- 300 a year, two per robot.
- Covers an infrared distance sensor that looks down at the road through the robot's outer skin, and hides it from view.
- Skin: 5 mm plastic that moves with heat and damp. Opening 33.4 × 72.4 mm, corner radius 4.2.
- Sensor: flat face 24 × 48 mm, attached to the window's back, centred on the opening.
- The outside must not stand proud of the skin.
- Outdoors: rain, dust, sun, −10 to +40 °C; IP54.
- Someone may lean on it with 150 N.

The sensor needs a clear infrared path and a flat face to sit on. Dark red acrylic passes infrared and hides the sensor, and cast sheet already has optical faces, so I rout only the edges and the step.

The pane is 33 × 72 mm, 0.2 mm smaller than the opening on each side. Behind it a flange of 38 × 79 mm, 3.5 mm thick, gives the glue a land outside the field of view. The window is 8 mm thick in all, so 4.5 mm stands in the 5 mm wall and the face ends 0.5 mm below the skin. Cast sheet of 8 mm can be 1.2 mm thicker or thinner, so the step must be routed 4.5 mm deep from the front face; the flange takes up the difference.

It goes in from inside, and a push from outside pulls on the bond: 150 N over about 580 mm² is 0.26 N/mm². An elastic glue takes that and also follows the skin as it swells. The corners have a 4 mm radius, to follow the opening's.

CAD program (OpenSCAD, mm):

```openscad
// Shoulder window.

$fn = 96;

PANE = [33, 72, 4];
PANE_T = 8;
PANE_FLANGE = [38, 79, 4];
PANE_FLANGE_T = 3.5;

// A rectangle (width, height, corner radius).
module rounded(size) {
    offset(r = size[2])
        square([size[0] - 2 * size[2], size[1] - 2 * size[2]], center = true);
}

module shoulder_window() {
    union() {
        linear_extrude(PANE_FLANGE_T) rounded(PANE_FLANGE);
        linear_extrude(PANE_T) rounded(PANE);
    }
}

shoulder_window();
```
